If a camera slider overruns, its ball nut must meet a soft stop and then a hard one, inside the rail. This part carries the soft ring and is the hard stop. Distances run along the screw from the rail's end face, positive toward the nut.

- Seat in the end block: 28.2 mm bore, floor at -3 mm, mouth at +2 mm.
- Soft ring: 28 mm outside, 22 mm inside, 12 mm long. The nut first touches it at 88.5 mm.
- The ring may be squeezed by 4 mm at most, so the nut must meet metal at 84.5 mm.
- The nut's end face is 28 mm across with a 16.1 mm bore.
- A 16 mm screw turns through the middle and must not be touched.
- Worst push: 1,400 N from the motor's peak.
- 40 a year.

From the seat floor at -3 to metal contact at 84.5 mm the part must be 87.5 mm long. A plain aluminium tube does it: 6061, sawn and turned, 28 mm outside to match the ring and fit the seat with 0.1 mm all round for adhesive. The 18 mm bore clears the screw by 1 mm.

The tip is turned down to a spigot, 21.8 mm across and 8 mm long. The 12 mm ring slips over it against a shoulder and stands 4 mm proud. It is loose by 0.1 mm all round, so it is glued on, or it could creep off onto the screw. After 4 mm of squeeze the nut lands on the spigot's end, so the ring can't be crushed further.

That end face, 18 to 20.8 mm across inside its chamfer, has 85 mm². At 1,400 N it sees 16 MPa, which is low for 6061-T6. The seat end is chamfered 0.5 mm to enter the block.

The model, in build123d:

```python
"""Idle stop tube. y = 0 is its end on the seat's floor, at -3 mm from the rail's end face; the tube runs from there toward -y, which is toward the nut."""

import math
from build123d import *

LEAD_IN = 0.5
TRAVEL = 1300
OVERRUN = 8  # from each end of the working travel to its buffer
RAIL_L = 1540
BLOCK_L = 33
PILOT_L = 2
BUFFER_D, BUFFER_BORE, BUFFER_L, BUFFER_GIVE = 28, 22, 12, 4  # the nut squeezes a buffer by BUFFER_GIVE at most, and then meets metal
TUBE_BORE = 18
TUBE_SEAT_L = 5
SPIGOT_D = BUFFER_BORE - 0.2
SPIGOT_L = BUFFER_L - BUFFER_GIVE
NUT_L = 57
NUT_FLANGE_T = 10
CARRIER_L = NUT_L - NUT_FLANGE_T
HOME = BLOCK_L + (RAIL_L - TRAVEL) / 2  # the idle end of the working travel
IDLE_STOP = HOME - OVERRUN
IDLE_TUBE_L = IDLE_STOP - CARRIER_L / 2 - BUFFER_GIVE - (BLOCK_L + PILOT_L - TUBE_SEAT_L)


def fillet_points(before, corner, after, radius):
    """Start, middle and end of the arc that rounds a corner."""
    u, v = (before - corner).normalized(), (after - corner).normalized()
    half = math.acos(max(-1, min(1, u.dot(v)))) / 2
    run = radius / math.tan(half)
    return corner + u * run, corner + (u + v).normalized() * (radius / math.sin(half) - radius), corner + v * run


def outline(corners):
    """A face from corners (u, v) or (u, v, radius)."""
    spots = [Vector(c[0], c[1]) for c in corners]
    arcs = [fillet_points(spots[k - 1], p, spots[(k + 1) % len(spots)], c[2]) if len(c) > 2 and c[2] else (p,) for k, (p, c) in enumerate(zip(spots, corners))]
    edges = []
    for arc, following in zip(arcs, arcs[1:] + arcs[:1]):
        if len(arc) > 1:
            edges.append(Edge.make_three_point_arc(*arc))
        if (following[0] - arc[-1]).length > 1e-5:
            edges.append(Edge.make_line(arc[-1], following[0]))
    face = Face(Wire(edges))
    return face if face.normal_at().Z > 0 else -face


def turned(corners, axis=Axis.Y):
    """A body of revolution from corners (radius, place along the axis)."""
    plane = Plane.XY if axis == Axis.Y else Plane.XZ if axis == Axis.Z else Plane.YX
    with BuildPart() as body:
        with BuildSketch(plane):
            add(outline(corners))
        revolve(axis=axis)
    return body.part


length = IDLE_TUBE_L

r, hole, spigot, shoulder = BUFFER_D / 2, TUBE_BORE / 2, SPIGOT_D / 2, SPIGOT_L - length

result = turned([(hole, 0), (r - LEAD_IN, 0), (r, -LEAD_IN), (r, shoulder), (spigot, shoulder), (spigot, LEAD_IN - length), (spigot - LEAD_IN, -length), (hole, -length)])
```
